A depth camera looks straight ahead through a window in the nose of a delivery robot, and this part hangs it under a horizontal steel plate. Take the plate's underside and the robot's midline as zero. The camera is 90 mm wide, 25 mm high and 25 mm deep, weighs 75 g, and has two M3 threads in its flat back, 45 mm apart and 29 mm below the plate. The plate has two M4 threads, 44 mm apart and 16 mm behind the camera's back. Door strips jolt the robot, say at 5 g, and the view must stay level. The place is indoors and dry, and 3,000 are needed a year.

An angle with one bend is enough: a foot against the plate and a leg down behind the camera. Laser cutting and a single bend in S235 need no tool of their own at 3,000 a year, and zinc plating keeps it clean.

The foot points backward, away from the camera, so a driver reaches its screws straight from below. It is 25 mm long, and the screw axes lie 13 mm behind the leg, clear of the bend.

The leg reaches 39 mm down, 10 mm past the camera's screws, and is 64 mm wide, which leaves about 8 mm of metal beside each hole. The sheet is 3 mm thick. At 5 g the camera pulls with 3.7 N, 29 mm down: 0.11 N m on 64 × 3² / 6 = 96 mm³, about 1 MPa, so the view doesn't shift. The holes are 3.4 and 4.5 mm, whose play lets the camera be squared to its window.

The part in build123d (millimetres):

```python
"""Camera bracket, drawn in its place on the robot: x is across it from the midline, -y ahead, and z = 0 is the floor.
The plate's underside is at z = 177, the camera's back at y = -228."""

import math
from build123d import *

SIDES = (1, -1)  # the robot's left, its right
WINDOW_Z = 148
FLOOR_Z = 46
FLOOR_T = 4
POST_H = 127
FLOOR_TOP = FLOOR_Z + FLOOR_T
UPPER_Z = FLOOR_TOP + POST_H
CAMERA_BACK = -228
CAMERA_HOLES = 45
CAMERA_BRACKET_T = 3
CAMERA_SCREWS = [(s * 22, -212) for s in SIDES]


def outline(corners, inset=0):
    """A face through corners (u, v) or (u, v, radius), listed anticlockwise, and set in by inset."""
    points, edges, arcs = [Vector(*c[:2]) for c in corners], [], []
    for k, (corner, p) in enumerate(zip(corners, points)):
        a, b = (p - points[k - 1]).normalized(), (points[(k + 1) % len(points)] - p).normalized()
        turn = math.atan2(a.cross(b).Z, a.dot(b))
        inward = Vector(-a.Y - b.Y, a.X + b.X).normalized()
        p += inward * (inset / math.cos(turn / 2))
        r = max(corner[2] - inset * math.copysign(1, turn), 0) if len(corner) > 2 else 0
        run = r * abs(math.tan(turn / 2))
        arcs.append((p - a * run, p + inward * math.copysign(r / math.cos(turn / 2) - r, turn), p + b * run))
    for arc, after in zip(arcs, arcs[1:] + arcs[:1]):
        if (arc[0] - arc[2]).length > 1e-6:
            edges.append(Edge.make_three_point_arc(*arc))
        if (arc[2] - after[0]).length > 1e-6:
            edges.append(Edge.make_line(arc[2], after[0]))
    return Face(Wire(edges))


def disc(u, v, d):
    return Face(Wire.make_circle(d / 2, Plane((u, v, 0))))


def bent(path, t):
    """The section of a sheet that lies to the left of the path, bent to an inside radius of one thickness."""
    points, near, far = [Vector(*p) for p in path], [], []
    ways = [(b - a).normalized() for a, b in zip(points, points[1:])]
    for p, a, b in zip(points, ways[:1] + ways, ways + ways[-1:]):
        turn = round(a.cross(b).Z)
        q = p + Vector(-a.Y - b.Y, a.X + b.X) * (t if turn else t / 2)
        near.append((p.X, p.Y, t * (1.5 + turn / 2)) if turn else (p.X, p.Y))
        far.append((q.X, q.Y, t * (1.5 - turn / 2)) if turn else (q.X, q.Y))
    return outline(near + far[::-1])


def pad(face, axis, start, end, lean=0):
    """The face, drawn in the two other coordinates, from start to end along x, y or z; its sides lean in by that angle on the way."""
    plane = {"x": Plane.YZ.offset(start), "y": Plane.XZ.offset(-start), "z": Plane.XY.offset(start)}[axis]
    way = Vector(*[float(axis == name) for name in "xyz"]) * (end - start)
    solid = Solid.extrude(plane * face, way)
    if not lean:
        return solid
    walls = [f for f in solid.faces() if abs(f.normal_at().dot(way)) < 1e-6]
    return solid.draft(walls, Plane(plane.origin, z_dir=way), lean)


def peg(u, v, d, axis, start, end, lean=0):
    return pad(disc(u, v, d), axis, start, end, lean)


def pierce(holes, z0, z1):
    return [peg(x, y, d, "z", z0, z1) for d, places in holes.items() for x, y in places]


with BuildPart() as bracket:
    add(pad(bent([(CAMERA_SCREWS[0][1] + 9, UPPER_Z), (CAMERA_BACK, UPPER_Z), (CAMERA_BACK, WINDOW_Z - 10)], CAMERA_BRACKET_T), "x", -32, 32))
    add([peg(s * CAMERA_HOLES / 2, WINDOW_Z, 3.4, "y", CAMERA_BACK, CAMERA_BACK + 5) for s in SIDES] + pierce({4.5: CAMERA_SCREWS}, UPPER_Z - 5, UPPER_Z), mode=Mode.SUBTRACT)

result = bracket.part
```
